The battery hatch of a drone is a thin formed shell that a person lifts off before every flight, and it needs a rib near its rear end, at station 396 mm, that stiffens it and locates it on the fuselage. Inside, the hatch is 83.9 mm to each side at the parting plane and 76.2 mm high, with a squarish arch whose sides lean in by 3°. It sits over a 4 mm deck centred on the parting plane, which ends 83.6 mm to each side, just inside the shell, and has a slot 5.6 mm across and 3.6 mm fore and aft at 77 mm to each side. Plugs and leads under it reach 30 mm above the parting plane. Air from the side at 28 m/s pushes on the hatch with about 10 N, of which this rib takes half; a screw and magnets hold the hatch down. Temperatures run from -20 to 40 °C. Yearly need: 60.

With only 5 N of side load, this rib is about shape and easy handling. It is cut by laser from 3 mm birch plywood and varnished, with the bonding edge left bare.

The rim is 12 mm deep and follows the shell with 0.15 mm for glue. That leaves about 64 mm of height inside, well clear of the plugs and leads. Its two feet stand on the deck's top face, so the rib and not the shell's thin edge sets the hatch's height.

From each foot a tab goes down through the deck. It is 5.4 mm wide in the upper half, with 0.1 mm of play to each side in the slot and 0.3 mm fore and aft, and that half locates the hatch both ways. The width comes from the shell: at the deck's top face its inside lies at 83.8 mm and the deck's edge at 83.6 mm, so the thin shell touches after 0.2 mm. Tabs 5 mm wide would have 0.3 mm of play, and the shell would touch 0.1 mm before they did. Varnish takes up some of the 0.1 mm, so the tabs are tried in their slots once it is dry, and sanded if they bind. The lower half tapers to 3 mm, so the tabs find their slots when the hatch is put on by feel.

The model, in OpenSCAD:

```openscad
// Hatch rear bow.

$fn = 96;

FAR = 2000;  // longer than any piece
SHELL = 1;
BOND = 0.1;  // unit of the glue gap; this rib leaves one and a half
DRAFT = 3;  // of the forming tools
PLY = 3;
POD_END = 1075;
// station, half width, depth, height, fullness below and above
POD_ROWS = [
    [0, 0, 0, 0, 2, 2],
    [10, 25, 14, 14, 2.1, 2.1],
    [35, 45, 25, 28, 2.2, 2.2],
    [80, 64, 36, 44, 2.2, 2.3],
    [135, 75, 43, 56, 2.2, 2.5],
    [200, 80, 48, 66, 2.2, 2.9],
    [300, 84, 54, 74, 2.2, 3.6],
    [430, 85, 58, 78, 2.2, 4.6],
    [530, 83, 58, 80, 2.2, 4.6],
    [630, 74, 55, 72, 2.2, 4],
    [760, 56, 46, 55, 2.2, 3],
    [900, 41, 37, 40, 2.1, 2.3],
    [POD_END, 33, 33, 33, 2, 2]
];
HATCH = [135, 430];
SHEER_T = 4;
SHEER_RAIL = 14;
TAB_W = 5.4;  // 0.1 of play to each side in the slot, so that the tabs bear before the shell does
TAB_IN = 8;
HATCH_BOWS = [139, 396];
eps = 0.01;

function rate(rows, i) = (rows[i + 1] - rows[i]) / (rows[i + 1][0] - rows[i][0]);

function slope(rows, i) =
    i == 0 ? rate(rows, 0) :
    i == len(rows) - 1 ? rate(rows, i - 1) :
    let (a = rate(rows, i - 1), b = rate(rows, i))
    [for (j = [0:len(a) - 1]) a[j] * b[j] > 0 ? 2 * a[j] * b[j] / (a[j] + b[j]) : 0];

// A cubic from a to b, with the end slopes p and q, at the fraction f.
function hermite(a, b, p, q, f) =
    (1 + 2 * f) * pow(1 - f, 2) * a + f * pow(1 - f, 2) * p
    + f * f * (3 - 2 * f) * b + f * f * (f - 1) * q;

// The row at t, on curves that pass through the given rows and never overshoot them.
function glide(rows, t) =
    let (
        k = max([for (i = [0:len(rows) - 2]) if (i == 0 || rows[i][0] <= t) i]),
        h = rows[k + 1][0] - rows[k][0]
    )
    hermite(rows[k], rows[k + 1], h * slope(rows, k), h * slope(rows, k + 1), (t - rows[k][0]) / h);

// Slopes of a smooth curve through the points p, from slope d at the first to slope last.
function spline_slopes(p, d, last, c = 0, k = 0) =
    let (
        e = 1 / (4 - c),
        rest = k + 2 < len(p)
            ? spline_slopes(p, (3 * (p[k + 2] - p[k]) - d) * e, last, e, k + 1)
            : [last]
    )
    concat([d - c * rest[0]], rest);

// Half a rounded section, from +x over to -x.
function arch(half, high, fullness, draft = 0) =
    let (
        lean = tan(draft) * high,
        fine = [for (k = [0:400])
            let (c = cos(k * 180 / 400), rise = pow(abs(sin(k * 180 / 400)), 2 / fullness))
            [(half - lean * rise) * sign(c) * pow(abs(c), 2 / fullness), high * rise]],
        run = [for (k = 0, s = 0; k <= 400;
            s = s + (k < 400 ? norm(fine[k + 1] - fine[k]) : 0), k = k + 1) s],
        xs = [for (k = [0:400]) [run[k], fine[k][0]]],
        zs = [for (k = [0:400]) [run[k], fine[k][1]]],
        step = run[400] / 16,
        points = [for (k = [0:16])
            k == 0 ? fine[0] : k == 16 ? fine[400] : [lookup(k * step, xs), lookup(k * step, zs)]],
        reach = step / norm([lean, high]),
        ways = spline_slopes(points, [-lean, high] * reach, [-lean, -high] * reach),
        steps = $fn / 4
    )
    concat(
        [for (k = [0:15], i = [0:steps - 1])
            hermite(points[k], points[k + 1], ways[k], ways[k + 1], i / steps)],
        [points[16]]
    );

// Station, half width, depth, height and fullness of the surface that lies wall inside the pod's.
function pod_row(y, wall = 0) =
    let (
        table = [for (r = POD_ROWS) [sqrt(r[0]), r[1], r[2], r[3], r[4], r[5]]],
        row = glide(table, sqrt(y)),
        ahead = glide(table, sqrt(y + 0.01)),
        m = (ahead - row) / 0.01,
        shift = wall * sin(atan((m[1] + m[2] + m[3]) / 3))
    )
    concat(
        [y + shift],
        [for (i = [1:3]) row[i] + m[i] * shift - wall * norm([1, m[i]])],
        [row[4], row[5]]
    );

// Of the two faces of a frame at y, the one where the pod is smaller.
function narrow_end(y, length) = y < HATCH[1] + 20 ? y - length / 2 : y + length / 2;

function tab_x(y) = round(pod_row(y)[1]) - TAB_IN;

// The upper half section at station y.
module pod_face(y, wall) {
    row = pod_row(y, wall);
    polygon(arch(row[1], row[3], row[5], DRAFT));
}

// A rib that follows the shell: wall inside the pod's surface, web deep, clear of the deck.
module bow(y, length, wall, web) {
    difference() {
        pod_face(narrow_end(y, length), wall);
        pod_face(y, wall + web);
        square([FAR, SHEER_T], center = true);
    }
}

module tab() {
    half = TAB_W / 2;
    top = SHEER_T / 2;
    polygon([
        [-half, top + eps], [-half, 0], [-half + 1.2, -top],
        [half - 1.2, -top], [half, 0], [half, top + eps]
    ]);
}

number = 1;
y = HATCH_BOWS[number];

translate([0, y, 0])
    rotate([90, 0, 0])
        linear_extrude(height = PLY, center = true)
            union() {
                bow(y, PLY, SHELL + 1.5 * BOND, SHEER_RAIL - 2);
                for (side = [1, -1])  // port, starboard
                    translate([side * tab_x(y), 0])
                        tab();
            }
```
